The motor that swivels a robot arm hangs upright inside the cast base and drives the joint by a toothed belt. This part joins motor to casting and lets the belt be tensioned. Datum: the motor's axis, with x toward the driven pulley.

- Motor below: flange 80 mm square, pilot 70 mm, four clearance holes for M5 on a 90 mm circle at 45° to x. Its screws enter from the motor's side.
- Casting above: M5 threads at (39, ±47) and (−48, ±14). These screws are driven from below, past the motor.
- Belt take-up: at least 1 mm either way along x.
- Belt pull: up to 500 N along x.
- Room: the casting's walls stand 55 mm either side of the axis, between x = −20 and −40.
- Dry, closed space.
- 800 a year.

Everything here lies in one plane, so a flat plate does the job. I laser-cut it from 6 mm S235, tap it and zinc plate it. The motor's screws come from below, so the plate itself carries the four M5 threads. At 6 mm they have 1.2 diameters of engagement.

The centre hole is 70.4 mm and slips over the pilot. Four slots, 5.5 mm wide with 2 mm between their end centres, run along x and give the 1 mm of take-up each way. They lie outside the motor's 80 mm square, so an 8.5 mm screw head still clears the motor by 2.75 mm at full travel.

Friction holds the setting: four M5 at about 5 kN each and a coefficient of 0.15 resist 3 kN, against 500 N of belt pull. The outline wraps every slot with a 9 mm radius, narrowing toward the rear, well inside the walls.

CAD program (CadQuery, mm):

```python
"""Base motor plate."""

import cadquery as cq

CLEAR = {3: 3.4, 4: 4.5, 5: 5.5, 6: 6.6, 8: 9, 10: 11}  # ISO 273 medium
NARROWEST_SLOT = 3.6

# 600 W, 1.91 N m, 80 square
pilot = 70
pcd, count, bolt_m = 90, 4, 5

outline = [(39, 47), (-32, 32), (-48, 14), (-48, -14), (-32, -32), (39, -47)]
corner_radius = 9
slots = [(39, 47), (39, -47), (-48, 14), (-48, -14)]
slant = 0
thick = 6
m = 5
slot_width = max(CLEAR[m], NARROWEST_SLOT)

result = (
    cq.Workplane("XY")
    .polyline(outline)
    .close()
    .offset2D(corner_radius)
    .extrude(thick)
    .faces(">Z")
    .workplane(origin=(0, 0, 0))
    .hole(pilot + 0.4)
    # The holes of a bolt ring, half a step off the plane's x.
    .polarArray(pcd / 2, 180 / count, 360, count)
    .hole(bolt_m)
    .pushPoints(slots)
    .slot2D(2 + slot_width, slot_width, slant)
    .cutThruAll()
)
```
